We need the printed face of an incubator's temperature panel, 600 a year. It covers a flat moulded panel, keeps drips out (IP31) and lets the user press one key.

Sizes are from the panel's middle, x to the right, y up, heights from the panel's face.

- A raised bead encloses a field of 329 x 63 mm with 2.5 mm corners.
- A three-digit display, 38.1 x 19 mm, starts at x = 45.5. A red filter lies flush in the panel over it.
- A key switch at x = 26 has a 3.5 mm button that stands 0.5 mm above the face and travels 0.25 mm.
- An encoder's 7 mm bush comes through at x = 121, in a 19 mm hole.

The panel is shared with another control, so it has openings that must not show here: a key hole at x = 7, a lamp hole at (16.5, 9) and a display window that runs on to x = 97. Four screw bosses also open at (±150, ±23).

One film closes every opening that the shared panel has and this control does not use. It is 0.3 mm polyester, 328 x 62 mm, embossed, trimmed and stuck down, with 0.5 mm of play to the bead all round.

The display window is 39.5 x 20.4 mm, 0.7 mm larger than the digits on each side. It ends at x = 84.3, so the rest of the panel's window stays hidden. The filter closes it from behind.

The key needs a pillow. Its button stands 0.5 mm proud and travels only 0.25 mm, so a flat film could hold the switch down. The pillow is 15 mm across and raised 0.6 mm, which leaves 0.1 mm over the button. That is twice the film's thickness, a modest depth to emboss.

The hole for the encoder is 7.4 mm, 0.2 mm clear of the bush all round, and the film covers the rest of the 19 mm opening beneath.

The part in build123d (millimetres):

```python
"""Upper overlay. One film, with a pillow embossed over each switch."""

from build123d import *

ON = (Align.CENTER, Align.CENTER, Align.MIN)
CUT = Mode.SUBTRACT
OVERLAY = (328, 62)
OVERLAY_T = 0.3
KEY_X, KEY_D, KEY_H, LAMP_AT, LAMP_HOLE, KNOB_X, KNOB_HOLE = (26, 7), 15, 0.6, (16.5, 9), 2.5, 121, 7.4
DISPLAY_X = 45.5
DIGIT = 12.7
DISPLAY_H = 19


def display_window(digits):
    """Its middle, width, height and corner radius."""
    return DISPLAY_X + digits * DIGIT / 2, 0, digits * DIGIT + 1.4, DISPLAY_H + 1.4, 1


digits = 3
keys = 1

x, y, *window = display_window(digits)
with BuildPart() as overlay:
    with BuildSketch():
        RectangleRounded(*OVERLAY, 2)
        with Locations((x, y)):
            RectangleRounded(*window, mode=CUT)
        with Locations((KNOB_X, 0)):
            Circle(KNOB_HOLE / 2, mode=CUT)
        if keys > 1:
            with Locations(LAMP_AT):
                Circle(LAMP_HOLE / 2, mode=CUT)
    extrude(amount=OVERLAY_T)
    for z, mode in ((OVERLAY_T, Mode.ADD), (0, CUT)):
        with Locations([(x, 0, z) for x in KEY_X[:keys]]):
            Cone(KEY_D / 2, KEY_D / 2 - KEY_H, KEY_H, align=ON, mode=mode)

result = overlay.part
```
